In our floor scrubber the steered front wheel pushes up into a 5 mm steel floor plate. Two long rails run under that plate and need tying together behind and ahead of the wheel. Please design the tie.

Take the steering axis and the plate's underside as datum. The rails are steel box section, 40 wide, 60 high and 3 mm in the wall. They touch the plate, and their inner faces are 150 mm either side of the axis. One tie is centred 185 mm behind the axis and the other 190 mm ahead.

The wheel carries 3 kN, doubled on a threshold, so allow 3 kN at the middle of each tie. Cables that turn with the wheel pass 94 mm under the plate; stay within 80. It gets wet with detergent. We need 600 a year.

The gap between the rails is 300 mm, and the tie has to meet both of them and the plate. I use the rails' own section, 40 × 60 × 3 in S235, sawn square to 300 mm. It comes from the same bar stock, needs no drilling or bending, and the upright walls of its ends meet the flat sides of the rails for a weld. Its top and bottom walls face the rails' round corners, of 6 mm radius, where a gap opens from 0.8 to 6 mm. The upright welds carry the load without them. Each end has two runs of 48 mm with a 2 mm throat, on which 1.5 kN is 8 MPa. They also keep the end from turning, which takes at most 3,000 × 300 / 8 = 112.5 N m; on the runs' section modulus of 2 × 2 × 48² / 6 = 1,536 mm³ that is 73 MPa. Together it's about 74 MPa, and such a weld in S235 bears about 200. Fill the gap at the bottom and run the upright welds right up to the plate, so that no detergent gets into the bare inside.

The 60 mm side stands upright, so the tie is as deep as the rails, touches the plate along its whole top, and stays 34 mm above the cables. The wheel pushes the plate up, away from the tie, so touching isn't enough: the tie must also be welded to the plate, along both of its top edges.

With 3 kN at mid-span the moment is 3,000 × 300 / 4 = 225 N m. The section modulus is about 8,500 mm³, so the stress is about 27 MPa. A thinner section would carry that too, but it would be a second stock size for 600 short pieces. Powder coat with the rest of the frame keeps the detergent off.

The model, in build123d:

```python
"""Cross member, drawn along z from the middle of one end; x is its width and y its height.

In the frame z runs across from the left rail to the right one, and y points up: the plate's underside is at y = 30, the steering axis at z = 150.
"""

from build123d import *

RAIL_X = 170
RAIL = (40, 60, 3)
CROSS_LENGTH = 2 * RAIL_X - RAIL[0]


def plate(outline, thickness, holes=(), windows=(), plane=Plane.XY):
    """A flat piece. holes: (diameter, centres); a thread is drawn at its major diameter."""
    with BuildPart() as flat:
        with BuildSketch(plane):
            add(outline)
            for window in windows:
                add(window, mode=Mode.SUBTRACT)
            for d, centres in holes:
                with Locations(*centres):
                    Circle(d / 2, mode=Mode.SUBTRACT)
        extrude(amount=thickness)
    return flat.part


def box_section(size):
    width, height, wall = size
    with BuildSketch() as section:
        RectangleRounded(width, height, 2 * wall)
        RectangleRounded(width - 2 * wall, height - 2 * wall, wall, mode=Mode.SUBTRACT)
    return section.sketch


length = CROSS_LENGTH
size = RAIL

result = plate(box_section(size), length)
```
